Design the left drive wheel's swing arm, which also houses its motor and gears. x runs from the motor's axis along the arm, z outward from the motor's mounting face.

- Motor: 24.4 mm across, 30.8 long, inboard; boss 6.45, two M3 threads at y ±8.5.
- Gears: 2 mm pins, 14 long, at x 10.4, 28 and 46; a 39.5 mm output gear at x 70. All lie between z 2.6 and 12.9.
- Axle: 6 mm, in a 10 x 10 bronze bush.
- Cover: meets the case at z 10.5; screws 2.2 at (14, ±18.2) and (95, 0). It holds the outer pivot, a 4 mm pin on the motor's axis.
- Wheel: from z -1 inward, dished to z -9; hub's end at z -7.8.
- Chassis: round seat of radius 14.5, 3 wide, at z -30.5. It takes side thrust. Its roof, 22.4 above the axle, stops the arm's round end under the wheel load; the roof's edge stops the horn at full drop.
- Spring, 12 N: 33 from the pivot, 98 degrees from the arm, at z 8. A switch plunger meets the same point at z -7.

Swing 25 degrees, wheel load 19 N, torque 0.6 N m. Yearly: 30,000.

Motor, gears, axle and pivot must keep their distances under load, so one moulding carries them all. PA6 with 30% glass is stiff enough to hold pressed pins and a bush.

A tray with 1.8 mm walls and a 2.5 mm floor holds the gears. Behind it a tube 33 mm long, with a wall that tapers from 2.2 to 1.5, surrounds the motor. Its outside is the inner pivot: 14.28 mm in radius at the chassis's seat, so it turns with 0.2 mm of play. Two ribs on the tube end 0.15 mm short of the seat and take the inward side thrust.

The bush sits in a boss that stands out 7.5 mm from the motor's face, into the wheel's dish, and ends 0.3 mm short of the hub. That brings it close under the wheel's load.

A horn carries a peg on each face, for the spring and the switch. The spring pulls 5.5 mm from the peg's root: 12 x 5.5 = 66 N mm on a 4.5 mm section, about 7 MPa. The draft runs both ways from the motor's face, where the mould parts.

CAD program (build123d, mm):

```python
"""Left gear case."""

import functools
import math
from build123d import *

THIN = 1.8  # small housings
DRAFT = 0.6  # degrees along the pull; the 2.5 mm edges and the press seats are straight
PILOT_D = 2.3
SMALL_BOSS_D = 5
SMALL_PILOT_D = 1.7
PINION_TEETH = 12
STAGES = [(0.5, 42), (0.6, 48), (0.8, 48)]  # module, teeth of the wheel
GEAR_X = [sum(m * (PINION_TEETH + z) / 2 for m, z in STAGES[:k + 1]) for k in range(3)]
IDLER_TEETH, IDLER_X = 29, 10.4  # in the wheel arms, between the pinion and the first gear
ARM_GEAR_X = [x + STAGES[0][0] * IDLER_TEETH for x in GEAR_X]
ARM_L = ARM_GEAR_X[2]
CASE_WALL = 2.5
CASE_SPLIT = 10.5
CASE_RADII = (13.6, 22.4)  # round the motor and round the output gear
CASE_SCREWS = [(14, 18.2), (14, -18.2), (ARM_L + 25, 0)]
GEAR_PIN_SEAT = 1.98
GEAR_PIN_Z = 0.9
MOTOR_370 = dict(d=24.4, length=30.8, shaft=2, out=8.3, boss=6.45, thread=3, centres=17)  # face of a 370 can: two M3, 17 apart
WHEEL_D = 68
WHEEL_W = 18
TRACK = 230
AXLE_Z = WHEEL_D / 2
PIVOT_Z, ARM_DROP = 32, 25
ARM_RISE = math.degrees(math.asin((AXLE_Z - PIVOT_Z) / ARM_L))
CASE_X = TRACK / 2 + WHEEL_W / 2 + 1
MOTOR_TUBE_R, MOTOR_TUBE_L, SADDLE_X, THRUST_R = 14.6, 33, 94.5, 16.3
HORN_L, HORN_ANGLE, HORN_RADII, PEG_D = 33, 100, (9, 4), 4.4
SIDES = (1, -1)  # left, right
LEAN = math.tan(math.radians(DRAFT))


def polar(r, angle):
    return r * math.cos(math.radians(angle)), r * math.sin(math.radians(angle))


def outline(*corners):
    """A sketch through corners (x, y) or (x, y, radius)."""
    if sum(a[0] * b[1] - a[1] * b[0] for a, b in zip(corners, corners[1:] + corners[:1])) < 0:
        corners = corners[::-1]
    face = Face(Wire.make_polygon([c[:2] for c in corners]))
    for x, y, *radius in corners:
        if radius and radius[0]:
            face = face.fillet_2d(radius[0], [face.vertices().sort_by_distance((x, y, 0))[0]])
    return face


def rect(x0, x1, y0, y1, r=0):
    return outline((x0, y0, r), (x1, y0, r), (x1, y1, r), (x0, y1, r))


def disc(d):
    return Face(Wire.make_circle(d / 2))


def link(r0, r1, length, start=0):
    """Two circles on the x axis and their tangents."""
    a = math.degrees(math.acos((r0 - r1) / length))
    near = [Vector(start, 0) + Vector(*polar(r0, t)) for t in (a, 180, -a)]
    far = [Vector(start + length, 0) + Vector(*polar(r1, t)) for t in (-a, 0, a)]
    return Face(Wire([Edge.make_three_point_arc(*near), Edge.make_line(near[2], far[0]),
                      Edge.make_three_point_arc(*far), Edge.make_line(far[2], near[0])]))


def pad(sketch, z0, z1):
    """A straight extrusion."""
    return Solid.extrude(Pos(0, 0, z0) * sketch, (0, 0, z1 - z0))


def drafted(sketch, z0, z1, draft=DRAFT):
    """An extrusion that has the sketch's size at z0 and narrows toward z1."""
    solid = pad(sketch, z0, z1)
    walls = [f for f in solid.faces() if abs(f.normal_at().Z) < 0.5]
    return solid.draft(walls, Plane((0, 0, z0), z_dir=(0, 0, 1 if z1 > z0 else -1)), draft)


def pins(points, d, z0, z1):
    return [Solid.make_cylinder(d / 2, abs(z1 - z0), Plane((x, y, min(z0, z1)))) for x, y in points]


def cones(points, d0, d1, z0, z1):
    (z0, d0), (z1, d1) = sorted([(z0, d0), (z1, d1)])
    return [Solid.make_cone(d0 / 2, d1 / 2, z1 - z0, Plane((x, y, z0))) for x, y in points]


def bosses(points, d, z0, z1):
    """Drafted round posts, rooted at z0, d across at their tip z1."""
    return cones(points, d + 2 * LEAN * abs(z1 - z0), d, z0, z1)


def seats(points, mouth, end, d):
    """Straight holes with a lead-in."""
    return pins(points, d, mouth, end) + cones(points, d + 0.6, d, mouth, mouth + math.copysign(0.3, end - mouth))


def pilots(points, mouth, end, d=PILOT_D):
    """Drafted holes for thread-forming screws, d across at half their depth."""
    return bosses(points, d - LEAN * abs(end - mouth), mouth, end) + cones(points, d + 0.7, d - 0.1, mouth, mouth + math.copysign(0.4, end - mouth))


def turned(*profile, angles=None):
    """A revolve of corners (r, z) about z, all round or between two angles from the -y axis."""
    if not angles:
        return Solid.revolve(Plane.XZ * outline(*profile), 360, Axis.Z)
    return Rot(0, 0, angles[0] - 90) * Solid.revolve(Plane.XZ * outline(*profile), angles[1] - angles[0], Axis.Z)


def cut(*solids):
    add(list(solids), mode=Mode.SUBTRACT)


ORIGIN = [(0, 0)]
ARM_PINS = [(x, 0) for x in (*ARM_GEAR_X[:2], IDLER_X)]
OUTPUT = [(ARM_L, 0)]


def motor_holes(centres):
    return [(0, s * centres / 2) for s in SIDES]


def case_outline(radii=CASE_RADII, length=ARM_L, inset=0):
    return link(radii[0] - inset, radii[1] - inset, length)


def motor_seat(motor):
    return pins(ORIGIN, motor["boss"] + 0.1, 0, CASE_WALL) + pins(motor_holes(motor["centres"]), motor["thread"] + 0.3, 0, CASE_WALL)


def lug_place(x, y):
    """At a screw, turned toward the line of the gears."""
    return Pos(x, y) * Rot(0, 0, math.degrees(math.atan2(-y, 0 if y else -x)))


def case_tray(radii, length, screws, gear_pins, motor):
    """The deep half of a gearbox, which carries the motor and the gear pins."""
    add([drafted(case_outline(radii, length), 0, CASE_SPLIT), *bosses(screws, SMALL_BOSS_D + 0.6, 0, CASE_SPLIT)])
    add([lug_place(x, y) * drafted(rect(0, 5, -2, 2), 0, CASE_SPLIT) for x, y in screws])
    cut(drafted(case_outline(radii, length, THIN), CASE_SPLIT, CASE_WALL), *motor_seat(motor),
        *seats(gear_pins, CASE_WALL, GEAR_PIN_Z, GEAR_PIN_SEAT), *pilots(screws, CASE_SPLIT, 1.5, SMALL_PILOT_D))


@functools.cache
def make_gear_case(side=1):
    """The swing arm. The motor's tube is its inner journal, with two thrust ribs; the horn takes the spring and works the drop switch."""
    turn = HORN_ANGLE - ARM_RISE
    peg = [polar(HORN_L, turn)]
    with BuildPart() as case:
        add([pad(disc(2 * MOTOR_TUBE_R), 0, CASE_WALL), Rot(0, 0, turn) * pad(link(*HORN_RADII, HORN_L), 0, CASE_WALL)])
        case_tray(CASE_RADII, ARM_L, CASE_SCREWS, ARM_PINS, MOTOR_370)
        add(turned((12.4, 0), (MOTOR_TUBE_R, 0), (MOTOR_TUBE_R - LEAN * MOTOR_TUBE_L, -MOTOR_TUBE_L), (12.4 + LEAN * MOTOR_TUBE_L, -MOTOR_TUBE_L)))
        add([Rot(0, 0, ARM_DROP / 2 + s * 90) * drafted(rect(MOTOR_TUBE_R - 1.5, THRUST_R, -1.5, 1.5), 0, SADDLE_X + 1.65 - CASE_X) for s in SIDES])
        add(bosses(peg, PEG_D - 0.1, CASE_WALL, 12.5) + bosses(peg, PEG_D - 0.1, 0, -13.5) + bosses(OUTPUT, 14.4, 0, -7.5))
        cut(*seats(OUTPUT, CASE_WALL, -7.5, 9.96))  # seat of a sintered bush 6 x 10 x 10
        if side < 0:
            mirror(about=Plane.XZ, mode=Mode.REPLACE)
    return case.part


result = make_gear_case(1)
```
